- Front of a round control pod worked by the thumb. It guides three keys, frames a stick and carries the circuit board.
- Datum: the centre of its outer surface; positions are x, y.
- Cup: 39.6 outside, 36.8 inside, its rim 1.4 below the datum. Its wall has four recesses for snaps at 35, 125, 215 and 305 degrees from x, 4.5 wide, 0.4 deep and from 4.45 to 5.8 below the datum.
- Keys: 7 across at (-9.6, 5.9) and (-5.7, -5.4), 5.8 at (4.6, -10.7). Each has a flange 0.8 wider all round, whose top rests 3.0 down; travel 0.4.
- Stick: pivot at (5.4, 5.2), 5.4 down, tilting 18 degrees. Its cap is 11.4 across, with a round skirt of 7.6 radius, 13.4 across, that must stay captive.
- Board: top 7.8 down, 0.8 thick, holes at (-3.5, 13.6) and (-3.2, -13.6) for 1.6 x 6 screws.
- Key mat on the board: 0.7 thick, located at (-13, -1.6) and (10.5, -6.5).
- Drops from 1 m; sweat.
- 100 a year.

All controls are located from this one piece, so keys, stick and board line up before the pod is closed. It is a PA12 disc, 1.4 thick, printed with everything that stands behind it.

- Stick: the hole is 12.4, wider than the cap and narrower than its 13.4 skirt, which keeps the skirt captive. A hollow of 7.85 radius about the pivot gives the skirt 0.25 of room and leaves an edge 0.6 thick round the hole. The skirt covers the hole only up to about 10 degrees of tilt: at 18 its rising side leaves a gap of about 0.9, where sweat gets in. A skirt long enough for 18 would strike the stick's body, and a hole small enough, 10.9, would not let the 11.4 cap through. So the stick's designer is asked for a silicone boot under the skirt, 0.3 thick, from the cap's stem to a foot 12 across on the stick's body. It has 1.9 of room, between the corners of the stick's gimbal, 4.9 from the pivot, and the skirt's inside at 6.8, so this face needs no change for it. Sweat that runs off the boot still reaches the board, whose designer is asked for a protective coating, kept off the key contacts under the mat and out of the cable's socket. The model has neither the boot nor the coating yet, and this face isn't to be made before both are settled.
- Keys: collars reach 3.0 down with 0.25 of play a side. They guide the caps and stop the flanges.
- Board: two posts 3.8 across end at its top. Their 1.25 pilot holes are 5.8 deep, for the 5.2 of screw that passes the board.
- Mat: two stepped pegs locate it and hold it down.
- Cup: a 1.2 lip, 0.2 smaller in radius, centres the face. Four snap arms, 4 wide and 0.9 thick, hook about 0.3 into its wall, so no screw shows.

The part in CadQuery (millimetres):

```python
"""Pod face."""

import cadquery as cq

PLAY = 0.25  # a side, where a printed piece slides or is pushed home
PILOT_D = 1.25
LONG_SCREW = 6
POD_R = 19.8
POD_WALL = 1.4
FACE_THICK = 1.4
STICK_AT = (5.4, 5.2)
STICK_PIVOT = -5.4
STICK_HOLE_D = 12.4
SKIRT_R = 7.6
KEYS = {"A": ((-9.6, 5.9), 7), "B": ((-5.7, -5.4), 7), "menu": ((4.6, -10.7), 5.8)}  # place and diameter
KEY_COLLAR = -3
MAT_THICK = 0.7
MAT_PEGS = [(-13, -1.6), (10.5, -6.5)]
MAT_PEG_D = 1.4
POD_BOARD_TOP = -7.8
POD_BOARD_THICK = 0.8
POD_SCREWS = [(-3.5, 13.6), (-3.2, -13.6)]  # they hold the board to the face
POD_CATCHES, POD_CATCH = (35, 125, 215, 305), (4, 4.4)  # round the face; wide and high
CATCH_THICK, CATCH_BARB, CATCH_LEAD = 0.9, 0.35, 1.4


def on_pod_wall(angle):
    """Under the pod's face, at the inside of the cup: y out through the wall, z down it."""
    turn = cq.Location((0, 0, 0), (0, 0, 1), angle - 90)
    return turn * cq.Location((0, POD_R - POD_WALL - 0.1, -FACE_THICK), (0, 1, 0), 180)


def posts(points, d, z0, z1):
    """Upright cylinders at the points."""
    return cq.Workplane("XY", origin=(0, 0, z0)).pushPoints(points).circle(d / 2).extrude(z1 - z0)


def catch(wide, high):
    """A snap arm that stands along a wall, with its barb."""
    back, under = -PLAY - CATCH_THICK, high - CATCH_LEAD
    outline = [(back, -0.5), (-PLAY, -0.5), (-PLAY, under), (CATCH_BARB, under + 0.2), (CATCH_BARB, under + 0.4), (-PLAY, high), (back, high)]
    return cq.Workplane("YZ", origin=(-wide / 2, 0, 0)).polyline(outline).close().extrude(wide)


face = cq.Workplane("XY").circle(POD_R).extrude(-FACE_THICK).faces(">Z").edges().fillet(1)

# the lip that centres it in the cup
lip = (
    cq.Workplane("XY", origin=(0, 0, -FACE_THICK))
    .circle(POD_R - POD_WALL - 0.2)
    .circle(POD_R - POD_WALL - 1.2)
    .extrude(-1.2)
    .faces("<Z")
    .edges(cq.selectors.RadiusNthSelector(-1))
    .chamfer(0.3)
)
face = face.union(lip)

gap = cq.Workplane("XY", origin=(0, -2, 0)).box(POD_CATCH[0] + 1.2, 3, 2, centered=(True, False, False))
arm = catch(*POD_CATCH)
for place in map(on_pod_wall, POD_CATCHES):
    face = face.cut(cq.Workplane(obj=gap.val().moved(place)))
    face = face.union(cq.Workplane(obj=arm.val().moved(place)))

for at, d in KEYS.values():
    face = face.union(posts([at], d + 2 * PLAY + 1.8, KEY_COLLAR, -FACE_THICK))
    face = face.cut(posts([at], d + 2 * PLAY, KEY_COLLAR, 0))

face = face.cut(posts([STICK_AT], STICK_HOLE_D, -FACE_THICK, 0))
face = face.cut(cq.Workplane("XY", origin=(*STICK_AT, STICK_PIVOT)).sphere(SKIRT_R + PLAY))  # room for the cap's skirt

face = face.union(posts(POD_SCREWS, 3.8, POD_BOARD_TOP, -FACE_THICK))
face = face.cut(posts(POD_SCREWS, PILOT_D, POD_BOARD_TOP, POD_BOARD_TOP - POD_BOARD_THICK + LONG_SCREW + 0.6))

face = face.union(posts(MAT_PEGS, 2.6, POD_BOARD_TOP + MAT_THICK, -FACE_THICK))
face = face.union(posts(MAT_PEGS, MAT_PEG_D, POD_BOARD_TOP + 0.1, POD_BOARD_TOP + MAT_THICK))

result = face
```
